A fitter who replaces a magnetic switch on a gripper should be able to push the new one into its slot until it stops, and have it at the right height with no setting. The slot runs up the body from the base and is 4.2 mm round, with its axis 2.25 mm below the face and a mouth 3.2 mm wide; this part must sit in it with its lower end 22.3 mm above the base, hold against a push by hand, be movable with a small key from the front, and not stand out of the face. There is coolant mist and up to 90 °C, and 1,500 are needed a year.

The slot is narrower at its mouth than inside, and the stop uses that to lock itself. Its body is 3.9 mm round, so it slides in from the end but cannot come out through the 3.2 mm mouth. An M2 set screw through it presses on the slot's floor and jacks it up against the two lips.

Jacked up it rises by about 0.25 mm. Its flat top is 2 mm above its axis, so it ends just level with the face. The flat is 2.9 mm wide and stands in the mouth, which keeps the screw facing the front.

At 6 mm long it has room for the thread in the middle and does not tip. I mould it in PA6-GF30, which does not corrode or scratch the slot's coating, with the mould parted through the round. The hole is drilled and tapped afterwards, simpler than a threaded core this small.

CAD program (CadQuery, mm):

```python
"""Slot stop. Sets the depth of a magnetic switch in its slot."""

import cadquery as cq

STOP_L = 6
STOP_D = 3.9
STOP_W = 2.9
STOP_H = 2


def slot_stop_blank():
    """The slot stop before it is tapped; it lies along X, with its neck toward +Z."""
    neck = (
        cq.Workplane("YZ")
        .center(0, STOP_H / 2)
        .rect(STOP_W, STOP_H)
        .extrude(STOP_L / 2, both=True)
    )
    return (
        cq.Workplane("YZ")
        .circle(STOP_D / 2)
        .extrude(STOP_L / 2, both=True)
        .union(neck)
    )


stop = slot_stop_blank().faces(">Z").workplane(origin=(0, 0, STOP_H)).hole(2)

result = stop
```
